The upper half of a lifter's swivel hangs still on the hook while the lifter turns beneath it. This part holds the bearing. Heights are from its underside.

A thrust bearing 51103 (17 x 30 x 9 mm) carries up to 706 N. Above it sits the stem's head, 26 mm across and 6 high. The stem's 15.95 mm journal runs below in a flanged plastic bush, 18 mm outside and 12 long, pushed in from underneath. A cap closes the top; its M33 x 1.5 thread ends 14.5 mm below its shoulder. The lifter hangs on an M10 eye bolt, which is screwed into the cap from above and whose tip reaches down to +33 mm. Cap and eye bolt must be tightened firmly and then locked.

Turning ends when something on the housing meets a finger on the lifter, 10 mm wide, whose inner face is 22 mm from the axis and whose top is at +10 mm. 40 a year, wiped wet.

The bush, the bearing's floor and the thread must share one axis, so the part is turned in one chucking from stainless 304 bar.

The height is a sum: a 12 mm floor with the bush in it, 9 for the bearing, 6 for the stem's head and 14.5 for the cap, plus 0.5 of clearance, makes 42 mm. The bore above the floor is 31.5 mm, the thread's own drill size, and clears the bearing's 30 mm washer.

At 40 mm outside, the wall at the thread is 3.5 mm. With the pin's hole taken off, about 370 mm² remain, or 2 MPa. The outside also clears the finger by 2 mm.

Two flats, 36 mm apart and 10 high, hold the housing while the cap is tightened. Once the eye bolt is tight in the cap as well, a 4 mm hole at +36.5 is drilled through housing, cap and eye bolt, and one spring pin locks both threads. An M5 thread at +5 takes a screw whose head meets the finger.

The part in CadQuery (millimetres):

```python
"""Swivel housing."""

import math
import cadquery as cq

SIDES = (-1, 1)
M5_D, M5_PITCH, M5_DRILL = 5, 0.8, 4.2
M33F_D, M33F_DRILL = 33, 31.5
LEAD_IN = 0.5
POINT = 140  # drill point
BUSH_16_D = 18  # sold oversize, and drawn as pressed into its H7 seat
SWIVEL_D = 40
SWIVEL_H = 42
SWIVEL_FLOOR = 12
SWIVEL_THREAD = 17
SWIVEL_FLATS = 36
SWIVEL_FLAT_H = 10
LOCK_PIN_D = 4
CAP_PIN_DROP = 5.5
SWIVEL_STOP_Z = 5
SWIVEL_STOP_L = 6


def tapped(thread_d, pitch, drill, reach):
    """A tapped blind hole with its drill point, from the origin along y."""
    depth = math.ceil(reach + 2 * pitch)
    tip = drill / 2 / math.tan(math.radians(POINT / 2))
    return (
        cq.Workplane("XY")
        .polyline([
            (0, 0),
            (thread_d / 2, 0),
            (thread_d / 2, reach),
            (drill / 2, reach),
            (drill / 2, depth),
            (0, depth + tip),
        ])
        .close()
        .revolve(360, (0, 0), (0, 1))
    )


stop_bore = tapped(M5_D, M5_PITCH, M5_DRILL, SWIVEL_STOP_L + 1.2).translate((0, -SWIVEL_D / 2, SWIVEL_STOP_Z))

# The hole of a spring pin, along x through a round piece.
pin_hole = (
    cq.Workplane("YZ", origin=(0, 0, SWIVEL_H - CAP_PIN_DROP))
    .circle(LOCK_PIN_D / 2)
    .extrude(SWIVEL_D / 2 + 1, both=True)
)

# Two flats for a spanner
spanner_flats = (
    cq.Workplane("XY")
    .pushPoints([(s * SWIVEL_FLATS, 0) for s in SIDES])
    .rect(SWIVEL_FLATS, SWIVEL_D)
    .extrude(SWIVEL_FLAT_H)
)

housing = (
    cq.Workplane("XY")
    .circle(SWIVEL_D / 2)
    .extrude(SWIVEL_H)
    .faces(">Z").edges().chamfer(LEAD_IN)
    .faces(">Z").workplane().hole(BUSH_16_D)
    .faces("<Z").edges().chamfer(LEAD_IN)
    .faces(">Z").workplane().hole(M33F_DRILL, SWIVEL_H - SWIVEL_FLOOR)  # clear of the bearing's washer
    .faces(">Z").workplane().hole(M33F_D, SWIVEL_THREAD)
    .cut(spanner_flats)
    .cut(pin_hole)
    .cut(stop_bore)
)

result = housing
```
